- Job: the seat on a patrol robot's chassis from which its removable front bumper hangs.
- Datum: the middle of the chassis's front face, at its lower edge; x forward, y sideways.
- Chassis: a 5 mm steel plate 200 mm wide. The open ends of two 30 mm square steel tubes with 2 mm walls lie flush in it, centred at y = ±40, with their undersides on the datum.
- Bumper: its flat 10 mm foot comes up from below against the datum level. It has four 9 mm holes, at x = 13, y = ±56 and x = 26, y = ±22, for M8 × 20 screws put in from underneath.
- Room: the bumper's legs stand beyond y = ±99. The robot's skin ends 32 mm above the datum, with its inner face at x = 40; it is put on 12 mm lower and then lifted.
- Load: 1,400 N backward at the bumper's top, about 260 mm above the seat, when the robot drives against an obstacle.
- Road spray and salt. The bumper comes off for service.
- 20 a year.

The push makes 1,400 N × 0.26 m = about 360 N m, and all of it bends the seat where it meets the chassis. A plate 136 mm wide and 30 mm thick has a section modulus of 136 × 30²/6 = 20,400 mm³, so it sees about 18 MPa there, and up to about 20 MPa across the rear pair of holes, where 120 mm of width is left. S235 takes that, and it welds to the chassis plate and both tube ends.

That joint sets the thickness. The push stretches the seat's underside, and a 10 mm seat, which would itself bear the push at about 180 MPa, would meet only the lowest 10 mm of the hollow tubes. With about 9 mm between pull and thrust, each would be 360/0.009 = 40 kN, which is about 330 MPa in the tubes' two lower walls (2 × 30 × 2 = 120 mm²), where S235 yields at 235; the 5 mm plate bends too easily to relieve them much. So the seat is 30 mm thick, as high as the tubes: the lever grows to 28 mm, and the stress falls to about 110 MPa. Its lower rear edge has a 2 mm bevel, so that the weld there can be ground flush for the foot; a bevel deeper than the tubes' walls would leave a gap into the tubes. The welds up the seat's sides are kept to 4 mm, as the heads of the front suspension's lower pivot screws lie 5.5 mm beside it.

The M8 screws reach 10 mm into the seat, which is a full thread, so no nuts are needed in a place that is hard to reach once the robot has its skin. The underside is level with the tubes, and the foot lies flat against it.

The plate reaches 38 mm forward, which leaves 12 mm from the front holes' centres to the edge. Its top lies 2 mm under the skin's edge, and the skin, while it is still 12 mm low, clears its front by 2 mm. At 30 mm thick it is sawn from flat bar, not laser cut, and tapped 16 mm deep from below, with 6 mm radii on the two free corners. It is tumbled, welded on, and coated with the chassis, with the threads masked.

The model, in CadQuery:

```python
"""Bumper pad. x is counted from the robot's middle, 495 mm behind the chassis's front face; z = 0 is the datum level."""

import cadquery as cq

AXLE_X = 425
END_X = 538
BULKHEAD_GAP = 65
BULKHEAD_T = 5
FRAME_X = AXLE_X + BULKHEAD_GAP + BULKHEAD_T
BUMPER_BOLTS = [(x, side * y) for x, y in ((508, 56), (521, 22)) for side in (1, -1)]
PAD_T = 30  # as high as the chassis's tubes
PAD_BEVEL = 2  # no deeper than the tubes' walls
PAD_THREAD = 16


def holes(points, d, depth):
    """Holes that open at the points, from below."""
    return cq.Workplane("XY").pushPoints(points).circle(d / 2).extrude(depth)


def make_bumper_pad():
    return (
        cq.Workplane("XY", origin=(FRAME_X, 0, 0))
        .box(END_X - 5 - FRAME_X, 2 * 68, PAD_T, centered=(False, True, False))
        .edges("|Z and >X")
        .fillet(6)
        .faces("<X")
        .edges("<Z")
        .chamfer(PAD_BEVEL)  # for a weld that is ground flush
        .cut(holes(BUMPER_BOLTS, 8, PAD_THREAD))  # M8, from below
        .cut(holes(BUMPER_BOLTS, 6.8, PAD_THREAD + 4))  # the tap's drill goes deeper
    )


result = make_bumper_pad()
```
